- Job: carry a slotted, stretchable flex circuit while soft silicone is injected round it, then stretch with it over the wearer's knuckle.
- Datum: the strip's root pin; s along the strip, z up from its underside.
- Flex circuit: underside at z 1.9, 13.6 mm wide, with 0.7 mm slots every 1.2 mm.
- The mould supports the piece from below on a land 14 mm wide, s 13 to 43, top at z 1.4.
- Rigid boards end at s 10.5 and begin again at s 45.
- The path is straight but for 7° downward between s 23 and 33.
- It grows by up to 21 mm in a fist, 500,000 times, and may add at most 0.5 N at twice its length.
- It must bond to the injected silicone, which is 16 mm wide.
- Yearly need: 150.

The gap between land and circuit sets the thickness at 0.5 mm. What is left to choose is the material and how far the bed reaches past its neighbours.

It is cut from cured sheet of the same silicone as the skin, Shore 00-20, so it bonds and stretches alike. At 55 kPa, its stress at twice its length, 14.4 × 0.5 mm pulls with 0.4 N.

The width of 14.4 mm passes the land by 0.2 mm and the circuit by 0.4 mm on each side. The length, from s 12 to 44, passes the land by 1 mm at each end. The injected skin grips this border. The ends stop 1.5 and 1 mm short of the rigid boards, so the bed doesn't run into them.

It is a plain strip cut flat. The 7° needs no forming, since sheet this soft lies down on the mould's land.

The part in build123d (millimetres):

```python
"""Index knuckle bed."""

import math
from collections import namedtuple
from functools import cache
from itertools import pairwise
from build123d import *

Digit = namedtuple("Digit", "at turn spans bends neck bands")  # spans: knuckle and middle; three bends in each, + is up; neck: angle and length
DIGITS = {
    "Index": Digit((-35.8, -22.2, -10.7), (-9, -25, 187), (32, 23), (0, -7, 0, -9, -5, 10), (0, 6.5), ("Large", "Medium")),
    "Middle": Digit((-44.5, 4, -16), (-8, -32, 183), (33, 22), (12, 0, -6, -15, -11, 8), (-15, 10), ("Large", "Medium")),
    "Ring": Digit((-40.6, 23.4, -18.6), (-33, -14, 165), (29, 23), (0, -19, 9, -9, -19, 6), (-40, 9), ("Medium", "Small")),
    "Little": Digit((-20.5, 32.5, -19), (-34, 14, 151), (29, 20), (-54, -34, 76, 16, -52, 4), (-112, 11.5), ("Small", "Extra small")),
    "Thumb": Digit((15.5, -51.5, -27), (46, 9, 224), (33, 24), (-37, -11, 45, 54, -133, 40), (30, 8), ("Large", "Medium")),
}
NEUTRAL = 2  # the middle of the flex
ROOT_FLAT = 12
BEND_LAND = 0.6  # straight between two bends
BEND_SHARES = {**dict.fromkeys(DIGITS, ((1, 1, 1), (1, 1, 1))), "Thumb": ((3, 3, 1), (2, 5, 3))}  # of each span's length; no bend is tighter than R3 inside
POD_L = 15
ISLAND_Z, ISLAND_T = 1.1, 0.8  # underside and thickness of the small boards
ISLAND_TOP = ISLAND_Z + ISLAND_T
BED_W = 14.4
BED_T = 0.5


def span_of(name, k):
    """Where a span begins and ends."""
    start = ROOT_FLAT + k * (DIGITS[name].spans[0] + POD_L)
    return start, start + DIGITS[name].spans[k]


def bends_of(name):
    """A strip's bends, without those of angle 0: from, to, angle."""
    rows = []
    for k, shares in enumerate(BEND_SHARES[name]):
        marks = [span_of(name, k)[0] + DIGITS[name].spans[k] * sum(shares[:n]) / sum(shares) for n in range(4)]
        rows += [(a + BEND_LAND / 2, b - BEND_LAND / 2, angle) for (a, b), angle in zip(pairwise(marks), DIGITS[name].bends[3 * k:]) if angle]
    return rows


def station(bends, s, neutral=NEUTRAL):
    """The frame on the underside at s: x along the piece, z out of its top."""
    def walk(to):
        place, at = Location(), min(bends[0][0], 0)
        for start, end, angle in bends:
            if to > start:
                radius, turn = bend_radius(start, end, angle), angle * (min(to, end) - start) / (end - start)
                place, at = place * Pos(start - at, 0, radius) * Rot(0, -turn, 0) * Pos(0, 0, -radius), min(to, end)
        return place * Pos(to - at, 0, 0)
    return Pos(0, 0, neutral) * walk(0).inverse() * walk(s) * Pos(0, 0, -neutral)


def spine(bends, s0, s1, z=0, neutral=NEUTRAL):
    """The straights and arcs from s0 to s1, z above the underside."""
    point = lambda s: (station(bends, s, neutral) * Pos(0, 0, z)).position
    marks = [s0, *(s for row in bends for s in row[:2] if s0 + 0.01 < s < s1 - 0.01), s1]
    curved = lambda s: any(start < s < end for start, end, _ in bends)
    return Wire([Edge.make_three_point_arc(point(a), point((a + b) / 2), point(b)) if curved((a + b) / 2) else Edge.make_line(point(a), point(b)) for a, b in zip(marks, marks[1:])])


def ribbon(bends, s0, s1, z0, z1, neutral=NEUTRAL):
    """The side view of a layer from z0 to z1."""
    low, high = spine(bends, s0, s1, z0, neutral), spine(bends, s0, s1, z1, neutral)
    ends = [Edge.make_line(*((station(bends, s, neutral) * Pos(0, 0, z)).position for z in (z0, z1))) for s in (s0, s1)]
    return Face(Wire([*low.edges(), *high.edges(), *ends]))


def layer(name, s0, s1, z0, z1, width):
    """So much of a strip's length, height and width."""
    return extrude(Pos(0, -width / 2) * ribbon(bends_of(name), s0, s1, z0, z1), width, dir=(0, 1, 0), mode=Mode.PRIVATE)


def bend_radius(start, end, angle, skew=0):
    return (end - start) * math.cos(math.radians(skew)) / math.radians(angle)


@cache
def make_bed(name, k):
    """Cured sheet of the skin's silicone. The primed meander is laid on it in the flat, and cured in under a coat that fills its slots, so it keeps its pitch and height in the mould."""
    with BuildPart() as bed:
        add(layer(name, *span_of(name, k), ISLAND_TOP - BED_T, ISLAND_TOP, BED_W))
    return bed.part


result = make_bed('Index', 0)
```
